At the tip of each flipper a chain wheel turns on two 6001 bearings (12 x 28 x 8 mm). Design the fixed axle they sit on.

Measure w from the wheel's middle. The bearings lie from w = 4.5 to 12.5 on each side, and their inner rings must be held apart. Loose sleeves fill the space out to w = 20. From there to w = 30 the axle lies in two blocks with 12.06 mm bores, which slide to tension the chain and are clamped against the side plates at w = ±30. An M6 screw comes in through each plate, along the axle, and reaches 9 mm past the plate's inner face.

The robot may stand on one tip, with 910 N, while the chain, which turns back round the wheel, pulls at right angles to that with up to 975 N in each of its two runs, 1,950 N in all. Gravel and dust are normal. Four a year.

The weight and the chain's pull add up to about 2,150 N. Each half acts at a bearing, 16.5 mm inside the middle of its block, which bends the axle with 18 Nm. At the 12 mm that the bearings allow, that gives 105 MPa. 42CrMo4 steel carries this easily and leaves a reserve for falls, which I can't put a figure on.

It is turned from bar. A collar 16 mm across and 9 mm long in the middle keeps the inner rings apart; the loose sleeves hold them from outside. The rest is a plain 12 mm, so bearings, sleeves and blocks all go on from the ends, which have a 0.5 mm chamfer.

The axle is 59.8 mm long, 0.1 mm short of each plate. The plates therefore clamp the blocks and not the axle. Each end has an M6 thread 12 mm deep, which the screw can't bottom in.

The part in OpenSCAD (millimetres):

```openscad
// Tip axle.

$fn = 96;
eps = 0.01;

THREAD = 6;
PITCH = 1.0;  // ISO metric coarse
BEARING_W = 8;  // 6001
LEAD_IN = 0.5;
PLATE_GAP = 60;
TIP_W = 25;
TIP_AXLE_D = 12;
TAP_DEPTH = 12;

TIP_BEARING_W = TIP_W / 2 - BEARING_W;

r = TIP_AXLE_D / 2;
end = PLATE_GAP / 2 - 0.1;

function drill_point(d) = d / 2 / tan(59);

// A blind tapped hole down from the origin.
module tapped_hole(size, pitch, depth) {
    d = size - pitch;
    bottom = -depth - 2 * pitch;
    rotate_extrude()
        polygon([
            [0, eps],
            [size / 2, eps],
            [size / 2, -depth],
            [d / 2, -depth],
            [d / 2, bottom],
            [0, bottom - drill_point(d)]
        ]);
}

difference() {
    rotate_extrude()
        polygon([
            [0, -end],
            [r - LEAD_IN, -end],
            [r, -end + LEAD_IN],
            [r, -TIP_BEARING_W],
            [r + 2, -TIP_BEARING_W],
            [r + 2, TIP_BEARING_W],
            [r, TIP_BEARING_W],
            [r, end - LEAD_IN],
            [r - LEAD_IN, end],
            [0, end]
        ]);

    for (side = [0, 1])
        mirror([0, 0, side])
            translate([0, 0, end])
                tapped_hole(THREAD, PITCH, TAP_DEPTH);
}
```
